A crane's levelling rod ends in a ball joint on an M10 bolt, which crosses between two nose plates. The ball sits off centre, and this spacer fills the longer side.

- Plate inner faces: 47 mm to each side of the middle.
- Ball: centred 26 mm from the middle, 14 mm wide, with flat faces 12.8 mm across.
- The rod's eye, 28 mm across and 10.5 mm wide, must stay free to lean a little on the ball.
- The bolt has a self-locking nut and is drawn to no more than 2 kN.
- The spacer must slide on by hand during rigging.
- 60 a year, dry use.

The length follows from the gap: 47 + 26 − 7 = 66 mm. What remains is how thick to make it and from what.

I saw it from 16 mm 6061 bar, face it and drill it 10.2 mm, so it slides easily over the bolt. It is left bare. Thicker bar would come closer to the leaning eye for no gain: the wall's 119 mm² carries 2 kN at 17 MPa.

All rims have a 1 mm chamfer for easy threading on. That has a price. The end face runs only from 12.2 to 14 mm diameter, and the ball's flat ends at 12.8 mm. They touch on about 12 mm², so 2 kN gives some 170 MPa. The aluminium stands that, but the bolt must stay snug and no more. A smaller inner chamfer is the first change to make if more clamp is ever wanted.

The part in OpenSCAD (millimetres):

```openscad
// Nose long spacer.

$fn = 96;

ROD_Y = 26;
NOSE_IN = 47;
ROD_END = [10, 14, 10.5, 28, 19, 48];  // bore, ball width, eye width, eye, ball, centre to the end of the stud
SPACER_D = 16;

// A spacer standing on z = 0, with the edges of its bore and outside broken.
module ring(bore, outside, length, broken) {
    rotate_extrude()
        polygon([
            [bore / 2 + broken, 0],
            [outside / 2 - broken, 0],
            [outside / 2, broken],
            [outside / 2, length - broken],
            [outside / 2 - broken, length],
            [bore / 2 + broken, length],
            [bore / 2, length - broken],
            [bore / 2, broken]
        ]);
}

module rod_spacer(length) {
    ring(10.2, SPACER_D, length, 1);
}

module nose_long_spacer() {
    rod_spacer(NOSE_IN + ROD_Y - ROD_END[1] / 2);
}

nose_long_spacer();
```
